Users set the dryness of pulp by closing a throat with this screw. Depths are measured down from the top face of the aluminium boss that it enters.

The boss has a 12.4 mm smooth bore to 12 mm, an M12 × 1.5 thread from there to 26.5 mm, and a 10.5 mm guide bore into the throat. The throat is a rounded slot 10.6 mm wide, open from 27.85 to 34.35 mm. It must go from nearly shut to fully clear. A 10 × 1.5 mm O-ring seals the smooth bore. A plastic knob is moulded round the screw's top end: its sleeve is 12.1 mm in diameter and reaches down to 9 mm, where it backs the ring, and its 3.6 mm thick head lands on the boss when shut.

Pulp presses at 3 bar; fingers may apply 1 N m. The screw sits in fruit juice and comes out for washing. Make 100,000 yearly.

Stainless 304 resists the juice, and at this volume the screw is cold headed, with thread, relief, groove and knurl rolled.

The plain plunger is 10 mm in diameter and ends at 34 mm, 0.35 mm above the throat's floor. After 4.25 turns it has risen 6.4 mm and clears the throat. The thread lies between 14 and 24 mm: all 10 mm engage when shut and 5.6 mm when open. Pressure below the seal lifts the screw with only 36 N, and the 2.5° lead angle holds it.

The O-ring sits on a 10 mm neck between the knob's sleeve and a 12.1 mm collar. The 1.2 mm gap squeezes it by 20 %. The collar's underside is at 11.8 mm, so the knob lands before the collar reaches the bottom of the bore.

Above the neck the screw narrows to a 6.5 mm knurled tail with a 5.3 mm groove. The knurl passes torque to the knob and the groove keeps it from pulling off.

The model, in CadQuery:

```python
"""Adjusting screw."""

import cadquery as cq

THREAD_D = 12
RING_BORE = 10
RING_GROOVE_W = 1.9
SLEEVE_D, SLEEVE_L = 12.1, 9  # its end backs the seal
RING_Z = -SLEEVE_L - RING_GROOVE_W / 2  # the seal sits on the screw's seamless neck, between sleeve and collar
COLLAR_Z, COLLAR_EDGE = -11.8, 0.3  # underside of the screw's collar, which is as wide as the sleeve
THREAD_END, THREAD_TOP, RELIEF_D = -24, -14, 10
PLUNGER_D, PLUNGER_EDGE, SCREW_L = 10, 2.8, 34  # plain end that shuts the throat
TAIL_D, TAIL_Z0, TAIL_Z1, TAIL_EDGE = 6.5, -6, 1.5, 0.8  # knurled, inside the knob
ANCHOR_D, ANCHOR_Z0, ANCHOR_Z1 = 5.3, -2.4, -0.4  # groove in the tail

plunger, thread, relief = PLUNGER_D / 2, THREAD_D / 2, RELIEF_D / 2
collar, neck, collar_top = SLEEVE_D / 2, RING_BORE / 2, RING_Z - RING_GROOVE_W / 2
tail, anchor = TAIL_D / 2, ANCHOR_D / 2

result = (
    cq.Workplane("XZ")
    # plunger
    .moveTo(0, -SCREW_L)
    .lineTo(plunger - PLUNGER_EDGE, -SCREW_L)
    .tangentArcPoint((PLUNGER_EDGE, PLUNGER_EDGE))
    .lineTo(plunger, THREAD_END)
    # thread and its relief
    .lineTo(thread, THREAD_END + thread - plunger)
    .lineTo(thread, THREAD_TOP)
    .lineTo(relief, THREAD_TOP)
    .lineTo(relief, COLLAR_Z)
    # collar
    .lineTo(collar - COLLAR_EDGE, COLLAR_Z)
    .tangentArcPoint((COLLAR_EDGE, COLLAR_EDGE))
    .lineTo(collar, collar_top - COLLAR_EDGE)
    .tangentArcPoint((-COLLAR_EDGE, COLLAR_EDGE))
    # neck for the seal
    .lineTo(neck + COLLAR_EDGE, collar_top)
    .tangentArcPoint((-COLLAR_EDGE, COLLAR_EDGE))
    .lineTo(neck, -SLEEVE_L)
    # tail with the anchor groove
    .lineTo(tail, TAIL_Z0)
    .lineTo(tail, ANCHOR_Z0)
    .lineTo(anchor, ANCHOR_Z0)
    .lineTo(anchor, ANCHOR_Z1)
    .lineTo(tail, ANCHOR_Z1)
    .lineTo(tail, TAIL_Z1 - TAIL_EDGE)
    .lineTo(tail - TAIL_EDGE, TAIL_Z1)
    .lineTo(0, TAIL_Z1)
    .close()
    .revolve(360, (0, 0, 0), (0, 1, 0))
)
```
